Please design the cover over two belt drives on the left of a robot's lower arm. Origin on the shoulder axis in the arm's middle plane; x forward, y out, z up.

The arm's milled face lies at y = 94. Its outline runs tangent round these arcs (x, z, radius): (0, 0) R60; (0, 345) R53; at the back (148, 116) and (148, 214) R240; in front hollow, (209, 156) and (209, 200) R200. A foam seal needs a gap of 1.3 mm there.

M4 threads in the face, at x, z: 25, 300; 1, 164; 30, 53; −61, 9; −84, 164; −51, 338.

Under the cover run belts round (0, 0), 69 mm across, and (0, 345), 56 mm across, up to y = 110. Motor pulleys up to 38 mm across sit at (−42, 133) and (−42, 196), up to y = 111. Stay inside y = 130. Coolant sprays on it. 3,000 a year.

It is a thin, open shell needed 3,000 times a year, which pays for a pressure die: A380, with 2.5 mm walls. Only the rim is milled, then the cover is painted.

The rim follows the arm's outline at y = 95.3. The crown rises 20.5 mm from it to y = 115.8, so its inside lies at 113.3, over the highest pulley at 111. Its edge is an arc of 35 mm radius, which still passes over the belts near the outline.

Each screw sits in a pocket, 9 mm wide at the head, that runs out through the edge, so the die can form it without a slide. The pocket's floor lies 4 mm above the rim. Round each hole the milling leaves a 7 mm boss, 1.3 mm high. The bosses meet the arm's face and fix the seal's gap, however hard the screws are driven.

CAD program (CadQuery, mm):

```python
"""Left cover."""

import math
import cadquery as cq

LOWER_LENGTH = 345
SEAL_GAP = 1.3
GASKET_STOP = 7  # a boss round each screw sets the gap
COVER_WALL = 2.5
CLEARANCE = 4.5

LOWER_SEAM = 94
LOWER_DOME = 20.5
LOWER_DOME_RADIUS = 35
LOWER_OUTLINE = [(0, 0, 60), (209, 156, -200), (209, 200, -200), (0, LOWER_LENGTH, 53), (148, 214, 240), (148, 116, 240)]
LOWER_COVER_SPOTS = [(25, 300, -25), (1, 164, 0), (30, 53, 30), (-61, 9, 203), (-84, 164, 180), (-51, 338, 157)]  # x, z, way to the rim
LOWER_COVER_SEAT = 4

FOOT = LOWER_SEAM + SEAL_GAP
SCREW_SEAT = FOOT + LOWER_COVER_SEAT


def lean(depth, angle):
    return depth * math.tan(math.radians(angle))


def outline(workplane, circles, inset=0):
    """A wire that runs anticlockwise round circles (x, y, radius); a negative radius is a hollow curve."""
    arcs = [(x, y, r - inset) for x, y, r in circles]
    lines = []
    for (ax, ay, ra), (bx, by, rb) in zip(arcs, arcs[1:] + arcs[:1]):
        turn = math.atan2(by - ay, bx - ax) - math.acos((ra - rb) / math.hypot(bx - ax, by - ay))
        nx, ny = math.cos(turn), math.sin(turn)
        lines.append(((ax + nx * ra, ay + ny * ra), (bx + nx * rb, by + ny * rb)))
    path = workplane.moveTo(*lines[0][0])
    for (_, q), (following, _) in zip(lines, lines[1:] + lines[:1]):
        path = path.lineTo(*q).tangentArcPoint(following, relative=False)
    return path.close()


def screw_nook(x, y, z, turn, d, high):
    """The room for a cover screw's head, open to the cover's rim."""
    toward = (math.cos(math.radians(turn)), 0, math.sin(math.radians(turn)))
    wires = []
    for h in (0, high):
        plane = cq.Plane(origin=(x, y + h, z), xDir=toward, normal=(0, 1, 0))
        wires.append(outline(cq.Workplane(plane), [(0, 0, d / 2), (20, 0, d / 2 + 2)], lean(h, -2)).val())
    return cq.Workplane(obj=cq.Solid.makeLoft(wires, True))


def lower_dome(wall=0):
    """The left cover's crown; with a wall, the room under it."""
    radius = LOWER_DOME_RADIUS
    bulge = radius - math.sqrt(radius ** 2 - (radius - LOWER_DOME) ** 2)
    return (
        outline(cq.Workplane("XZ", origin=(0, FOOT - 20, 0)), LOWER_OUTLINE, wall - bulge)
        .extrude(-(20 + LOWER_DOME - wall))
        .faces(">Y").edges().fillet(radius - wall)
    )


def cover_boss(x, z, turn):
    """The wall round a screw's nook, inside the cover."""
    return screw_nook(x, LOWER_SEAM - 1, z, turn, 9 + 2 * COVER_WALL, 30)


outside = lower_dome()
inside = lower_dome(COVER_WALL)
for x, z, turn in LOWER_COVER_SPOTS:
    outside = outside.cut(screw_nook(x, SCREW_SEAT, z, turn, 9, 25))
    inside = inside.cut(cover_boss(x, z, turn))

points = [(x, z) for x, z, _ in LOWER_COVER_SPOTS]
holes = (
    cq.Workplane("XZ", origin=(0, SCREW_SEAT, 0))
    .pushPoints(points).circle(CLEARANCE / 2).extrude(LOWER_COVER_SEAT + SEAL_GAP + 0.6)
)

# the rim is faced, all but a boss round each screw for the joint to close on
bosses = (
    cq.Workplane("XZ", origin=(0, LOWER_SEAM, 0))
    .pushPoints(points).circle(GASKET_STOP / 2).extrude(-(SEAL_GAP + 1))
)
rim = cq.Workplane("XZ", origin=(-17, FOOT, 169)).rect(170, 470).extrude(25).cut(bosses)

result = outside.cut(inside).cut(rim).cut(holes)
```
